- Leads a 6 mm encoder cable out of a motor's cover and turns it by 90°, flat along the cover. A tug of 100 N on the cable ends here.
- Datum: axis of a 6 mm hole in the cover; heights from the foot's underside; angles from the cable's direction, anticlockwise from above.
- Cover: about 1.3 thick at the hole; two M2 screws 7.6 from the axis, at 70 and 250°. The hole's edge must not touch the wires, five of 0.8 mm.
- Gasket under the foot: 11.2 across, 1.5 thick, to be squeezed to 1.15.
- In line along the cable, from inside out: rubber sleeve 7.7 x 2, metal ring 7.4 x 3 crimped on the jacket, and a cap with a plug 7.7 x 0.8 that is welded on. Resin is poured behind the sleeve.
- Another outlet's foot lies 9.6 from the axis, toward 300°.
- 110 °C, splashes. 20,000 a year.

Three things lie in line in the spout, so its socket is their sum: 2 + 3 + 0.8 = 5.8 mm deep and 7.7 across at the mouth. The ring is caught between sleeve and cap. Behind the socket a 6.6 mm bore takes the jacket's end and its resin, and a 3.6 mm shaft leads the wires down.

A bush 5.8 mm across and 3 long reaches through the cover and lines the hole's edge. Under each screw ear a solid stand-off of 1.15 mm takes the screw's load and sets the gasket's squeeze.

The elbow is 10 mm high and its spout ends 9.5 mm from the axis, about 0.6 short of the neighbouring foot. The wall at the mouth is about 0.95 mm.

PA6-GF30 is stiff when hot, and the cap can be welded to it. It is injection-moulded with one slide for the cable's way; the spout's sides run down with draft, so they leave the tool without a second one.

CAD program (CadQuery, mm):

```python
"""Encoder elbow."""

import math
import cadquery as cq

DRAFT = 1  # outer walls of castings and mouldings
EDGE = 0.3  # broken edges and small lead-ins
GASKET_GAP = 1.15
CLEAR = {2: 2.4, 2.5: 2.9, 3: 3.4}
EAR_R = 2.6
STANDOFF_R = 2.15  # under each ear of an outlet: takes the screw's load and sets the gasket's squeeze
ELBOW_R, ELBOW_H = 5, 5
ELBOW_L = 9.5
ELBOW_END_R = 4.8
ELBOW_SOCKET_D = 7.7
SLEEVE_L, FERRULE_L, ELBOW_CAP_PILOT = 2, 3, 0.8  # in the socket, from its floor outward: grommet, crimp ring, and the pilot of the welded cap
ELBOW_FLOOR_X = ELBOW_L - ELBOW_CAP_PILOT - FERRULE_L - SLEEVE_L
POTTING_D = 6.6
ELBOW_SCREW_R, ELBOW_SCREW_ANGLE, ELBOW_EAR_H, ELBOW_FOOT_R = 7.6, 70, 1.9, 5.6
BUSH_D, BUSH_BORE, BUSH_L = 5.8, 3.6, 3  # lines the hole in the cover


def polar(radius, angle):
    return radius * math.cos(math.radians(angle)), radius * math.sin(math.radians(angle))


ELBOW_SCREWS = [polar(r, ELBOW_SCREW_ANGLE) for r in (-ELBOW_SCREW_R, ELBOW_SCREW_R)]


def elbow_foot():
    neck = math.sqrt(ELBOW_FOOT_R**2 - EAR_R**2)  # where the ears leave the round
    tip = ELBOW_SCREW_R + EAR_R
    return (
        cq.Workplane("XY")
        .moveTo(neck, -EAR_R)
        .lineTo(ELBOW_SCREW_R, -EAR_R)
        .threePointArc((tip, 0), (ELBOW_SCREW_R, EAR_R))
        .lineTo(neck, EAR_R)
        .threePointArc((0, ELBOW_FOOT_R), (-neck, EAR_R))
        .lineTo(-ELBOW_SCREW_R, EAR_R)
        .threePointArc((-tip, 0), (-ELBOW_SCREW_R, -EAR_R))
        .lineTo(-neck, -EAR_R)
        .threePointArc((0, -ELBOW_FOOT_R), (neck, -EAR_R))
        .close()
        .extrude(ELBOW_EAR_H, taper=DRAFT)
        .rotate((0, 0, 0), (0, 0, 1), ELBOW_SCREW_ANGLE)
    )


def spout(line, height):
    """A spout along x through (x, radius) corners: round above its axis, with drafted sides below."""
    lean = height * math.tan(math.radians(DRAFT))

    def outline(grow):
        return [(x, -r - grow) for x, r in line] + [(x, r + grow) for x, r in line[::-1]]

    upper = (
        cq.Workplane("XY")
        .polyline([(line[0][0], 0), *line, (line[-1][0], 0)])
        .close()
        .revolve(180, (0, 0, 0), (1, 0, 0))
    )
    lower = (
        cq.Workplane("XY", origin=(0, 0, -height))
        .polyline(outline(lean))
        .close()
        .workplane(offset=height)
        .polyline(outline(0))
        .close()
        .loft(ruled=True)
    )
    return upper.union(lower)


def elbow_bore():
    """The way of the cable through the elbow's spout."""
    bore, socket = POTTING_D / 2, ELBOW_SOCKET_D / 2
    return (
        cq.Workplane("XY", origin=(0, 0, ELBOW_H))
        .polyline([
            (0, 0),
            (0, bore - 0.1),
            (ELBOW_FLOOR_X, bore),
            (ELBOW_FLOOR_X, socket - 0.1),
            (ELBOW_L, socket),
            (ELBOW_L, 0),
        ])
        .close()
        .revolve(360, (0, 0, 0), (1, 0, 0))
    )


def elbow_room():
    """The upright part of the cable's way."""
    r, top = BUSH_BORE / 2, ELBOW_H + POTTING_D / 2
    section = (
        cq.Sketch()
        .polygon([(0, -BUSH_L), (r + 0.1, -BUSH_L), (r - 0.05, top), (0, top), (0, -BUSH_L)])
        .vertices(">Y and (not <X)")
        .fillet(1)
    )
    return cq.Workplane("XZ").placeSketch(section).revolve(360, (0, 0, 0), (0, 1, 0))


lean = ELBOW_H * math.tan(math.radians(DRAFT))
dome_x, dome_z = polar(ELBOW_R, 45)
elbow = (
    cq.Workplane("XZ")
    .moveTo(0, 0)
    .lineTo(ELBOW_R + lean, 0)
    .lineTo(ELBOW_R, ELBOW_H)
    .threePointArc((dome_x, ELBOW_H + dome_z), (0, ELBOW_H + ELBOW_R))
    .close()
    .revolve(360, (0, 0, 0), (0, 1, 0))
)
bush = (
    cq.Workplane("XZ")
    .polyline([
        (0, 0),
        (BUSH_D / 2, 0),
        (BUSH_D / 2 - 0.05, EDGE - BUSH_L),
        (BUSH_D / 2 - 0.2, -BUSH_L),
        (0, -BUSH_L),
    ])
    .close()
    .revolve(360, (0, 0, 0), (0, 1, 0))
)
elbow = (
    elbow
    .union(spout([(0, ELBOW_R - 0.15), (ELBOW_L, ELBOW_END_R)], ELBOW_H).translate((0, 0, ELBOW_H)))
    .union(elbow_foot())
    .union(bush)
    .cut(elbow_room())
    .cut(elbow_bore())
)

standoff = cq.Solid.makeCone(STANDOFF_R - 0.03, STANDOFF_R, GASKET_GAP)
screw_hole = cq.Solid.makeCone(CLEAR[2] / 2 + 0.03, CLEAR[2] / 2 - 0.03, GASKET_GAP + ELBOW_EAR_H)
for x, y in ELBOW_SCREWS:
    place = cq.Location(cq.Vector(x, y, -GASKET_GAP))
    elbow = elbow.union(cq.Workplane(obj=standoff.moved(place)))
    elbow = elbow.cut(cq.Workplane(obj=screw_hole.moved(place)))

result = elbow
```
